Each leg of a drone clicks into a socket under the body and is released with a thumb; this part does the holding. The datum is the point where the leg's axis leaves the socket flange's top face, 40.5° from upright and outward. A 2 mm cross pin lies 6.3 mm along the leg and 4 mm off its axis, on the side toward the drone's middle. The leg's end, a ferrule, starts 10 mm along and is 12.8 mm in diameter, with a groove 9.6 mm in diameter from 21.5 to 26.5 mm along. The socket's tube is 19 mm outside and has windows 7.6 mm wide on that side, one up to 11.5 mm along and one from 21.3 to 28.6 mm. The flange is 2.8 mm thick. An upright spring, 4.2 mm in diameter and 7.5 mm long, starts 12 mm inboard and 1.4 mm down. The latch must resist a 50 N pull along the leg, in rain and mud. With four on a drone, 480 are made a year.

A pull must never open the latch, and a thumb must. I make it a bell crank in sintered PA12, printed on its side so that the layers run along the hook.

The nose reaches the groove's floor, 4.8 mm from the leg's axis. The pin is only 4 mm off the axis, so a pull turns the nose inward. An undercut of 8° helps it to hook. The arm outside the tube is 7 mm wide and 4.5 mm thick. Its middle runs 8.35 mm from the pin's line, so at 50 N it bends with up to 50 x 8.35 / 23.6 mm³ = 18 MPa and stretches with 2 more.

A ramp on the nose lets the leg click in. For release, a grooved tab of 15 x 12 mm is pressed up until the heel meets the flange at 9°. That lifts the nose by 2.5 mm, where the groove is 1.6 mm deep. The pin's hole has 0.35 mm of play, as a sintered hole needs to turn freely.

CAD program (CadQuery, mm):

```python
"""Leg latch. A bell crank that stands proud of the socket: pressing its tab up, until the heel meets the flange, lifts the ramped nose out of the ferrule's groove.

The pivot lies nearer to the leg's axis than the hooked nose, so that a pull on the leg draws the latch shut.

The origin lies on the drone's upright axis, level with the flange's top face, with X outward and Z up; the brief's datum is at X = 111."""

import math
import cadquery as cq

LEG_TILT = 40.5
LEG_ROOT_R = 111
FERRULE_START = 10
FERRULE_GROOVE = 11.5
FERRULE_GROOVE_D = 9.6
LEG_SOCKET_D = 19
LEG_FLANGE_T = 2.8
LATCH_W, LATCH_ARM, LATCH_PIVOT, LATCH_PIN, LATCH_SPRING_R, LATCH_SWING = 7, 4.5, (4, 6.3), (2, 16), 99, 9
LATCH_HOOK, LATCH_HEEL_R, LATCH_EDGE = 8, 94.5, 0.8  # the nose's undercut in degrees; where the heel meets the flange
LATCH_TAB, LATCH_TAB_R, LATCH_TAB_Z, LATCH_TAB_GRIPS = (15, 12, 4.5), 89, -9.5, (3, 2.6, 0.6)  # the thumb tab's size, tip and top; its grooves' count, pitch and radius
SPRING_FITTED = 7.5
SPRING_SEAT = 5
PIN_PLAY = 0.35


def taper(length, degrees):
    return length * math.tan(math.radians(degrees))


def on_leg(u, v):
    """The X and Z of a point that lies u off the leg's axis and v along it."""
    tilt = math.radians(180 - LEG_TILT)
    return (LEG_ROOT_R + u * math.cos(tilt) + v * math.sin(tilt), v * math.cos(tilt) - u * math.sin(tilt))


LATCH_NOSE = FERRULE_START + FERRULE_GROOVE + 0.6


def latch_tab():
    """A round-nosed paddle, grooved on its underside for the thumb."""
    (length, width, thick), (grips, pitch, r) = LATCH_TAB, LATCH_TAB_GRIPS
    grooves = (
        cq.Workplane("XZ")
        .pushPoints([(LATCH_TAB_R + (k + 1.5) * pitch, LATCH_TAB_Z - thick) for k in range(grips)])
        .circle(r)
        .extrude(width, both=True)
    )
    return (
        cq.Workplane("XY", origin=(LATCH_TAB_R + length / 2, 0, LATCH_TAB_Z))
        .rect(length, width)
        .extrude(-thick)
        .edges("|Z")
        .fillet(width / 2 - 1)
        .faces("<Z or >Z")
        .edges()
        .fillet(2 * LATCH_EDGE)
        .cut(grooves)
    )


pivot, swing, (x, z) = on_leg(*LATCH_PIVOT), math.radians(LATCH_SWING), LATCH_PIVOT
nose, flank, heel, under = FERRULE_GROOVE_D / 2, LEG_SOCKET_D / 2 + 0.6, LATCH_HEEL_R, LATCH_TAB_Z - LATCH_TAB[2] + 2 * LATCH_EDGE
top, back = pivot[1] - (LEG_FLANGE_T + pivot[1] + (pivot[0] - heel) * math.sin(swing)) / math.cos(swing), flank + LATCH_ARM
arm = [(back, 2), (back, LATCH_NOSE + 5.5), (8, LATCH_NOSE + 5), (nose, LATCH_NOSE + 1.2), (nose, LATCH_NOSE), (flank, LATCH_NOSE + taper(flank - nose, LATCH_HOOK)),
       (flank, z + 3), (x - 1.2, z + 3), (x - 2.9, z + 1.2), (x - 2.9, z - 1.6)]
arm = [on_leg(u, v) for u, v in arm]

pin_hole = cq.Workplane("XZ").center(*pivot).circle((LATCH_PIN[0] + PIN_PLAY) / 2).extrude(LATCH_PIN[1], both=True)
spring_seat = (
    cq.Workplane("XY", origin=(LATCH_SPRING_R, 0, -LEG_FLANGE_T / 2))
    .circle(SPRING_SEAT / 2)
    .extrude(-SPRING_FITTED)
)

latch = (
    cq.Workplane("XZ")
    .polyline([(heel + 10, top - 0.2), (heel, top), (heel, under + 1), *arm])
    .close()
    .extrude(LATCH_W / 2, both=True)
    .edges("|Y")
    .edges("<Z")
    .fillet(2 * LATCH_EDGE)
    .union(latch_tab())
    .cut(pin_hole)
    .cut(spring_seat)
)

result = latch
```
